Needed: a cover for the satellite receiver and compass on top of a drone's mast.

- It closes on a floor 41.6 mm square and 5 mm thick, with 3 mm corners. Datum: the centre of the floor's top face.
- Four M3 x 16 screws come from above into the floor, on a 35 mm square; 5 mm of each must enter it.
- A soft sponge seal, 3 mm high and 3 mm wide, runs round the floor's edge and passes inside the screws. It wants about a third of squeeze, whoever tightens the screws.
- Board and aerial stand 7.9 mm above the floor and reach 17 mm to each side of the centre. The board's corners are cut out round the screws, to 7.3 mm from their axes.
- Satellite signals at 1.6 GHz come through the top; nothing magnetic near the compass.
- Rain, spray and sun; a 50 N sideways knock.
- 150 pieces a year.

Metal would blind the aerial, so the cover is plastic: PA12, printed from powder and sealed with a coat of paint. At 150 a year a mould wouldn't pay.

The squeeze must not depend on the screwdriver. The four corners round the screws therefore stand hard on the floor, and the sealing face between them lies 2.05 mm higher. A 3 mm sponge is then squeezed 32%.

Outside it is 44 mm square and 16 mm high. A skirt reaches 5 mm down round the floor with 0.35 mm of play and shields the seal from spray. The screws have 0.2 mm of play, so they take a sideways knock first. From the floor's face up it measures 11 mm, which leaves 5 mm of a 16 mm screw for the thread.

The top is 1.6 mm thick, thin for the signal. Under it are 9.4 mm of height, 1.5 mm more than board and aerial need.

CAD program (FreeCAD, mm):

```python
"""Mast box. Its four corners stand on the floor and set the gasket's squeeze.

The origin is the centre of the floor's underside, 5 mm below the brief's datum; +z is up.
"""

import math

import FreeCAD as App
import Part
from FreeCAD import Vector

M3_CLEAR = 3.4
GAP = 0.35
BOX_W = 44
BOX_H = 16
BOX_CORNER = 4
BOX_SCREWS = 35
PLATFORM_T, PLATFORM_W = 5, 41.6
BOX_GASKET_GAP = 2.05
BOX_LAND = 3.4


def rounded_box(width, height, radius):
    """A square block on z = 0, centred on the z axis, with rounded upright edges."""
    block = Part.makeBox(width, width, height, Vector(-width / 2, -width / 2, 0))
    upright = [e for e in block.Edges if abs(e.CenterOfMass.z - height / 2) < 1e-6]
    return block.makeFillet(radius, upright)


def box_land(inset):
    """The seal line of the mast box, which passes inside its corner screws."""
    side = PLATFORM_W / 2 - inset
    screw = Vector(BOX_SCREWS / 2, BOX_SCREWS / 2, 0)
    radius = 3.5 + inset
    fillet = 0.6

    # The fillet touches the straight side and the arc around the screw
    x = side - fillet
    y = screw.y - math.sqrt((radius + fillet) ** 2 - (x - screw.x) ** 2)
    centre = Vector(x, y, 0)
    to_screw = (screw - centre).normalize()
    start = Vector(side, y, 0)
    middle = centre + (Vector(1, 0, 0) + to_screw).normalize() * fillet
    end = centre + to_screw * fillet
    arc_middle = screw - Vector(1, 1, 0).normalize() * radius

    def swapped(p):
        return Vector(p.y, p.x, 0)

    quarter = [
        Part.LineSegment(Vector(side, -y, 0), start).toShape(),
        Part.Arc(start, middle, end).toShape(),
        Part.Arc(end, arc_middle, swapped(end)).toShape(),
        Part.Arc(swapped(end), swapped(middle), swapped(start)).toShape(),
    ]
    edges = [
        e.rotated(Vector(0, 0, 0), Vector(0, 0, 1), angle)
        for angle in (0, 90, 180, 270)
        for e in quarter
    ]
    return Part.Face(Part.Wire(edges))


box = rounded_box(BOX_W, BOX_H, BOX_CORNER)
box = box.makeChamfer(0.3, [e for e in box.Edges if abs(e.CenterOfMass.z - BOX_H) < 1e-6])
box = box.cut(rounded_box(PLATFORM_W + 2 * GAP, PLATFORM_T, BOX_CORNER - 1 + GAP))
box = box.cut(box_land(0).extrude(Vector(0, 0, PLATFORM_T + BOX_GASKET_GAP)))
box = box.cut(box_land(BOX_LAND).extrude(Vector(0, 0, BOX_H - 1.6)))
for x in (-BOX_SCREWS / 2, BOX_SCREWS / 2):
    for y in (-BOX_SCREWS / 2, BOX_SCREWS / 2):
        box = box.cut(Part.makeCylinder(M3_CLEAR / 2, BOX_H + 2, Vector(x, y, -1)))

result = box.removeSplitter()
Part.show(result)
```
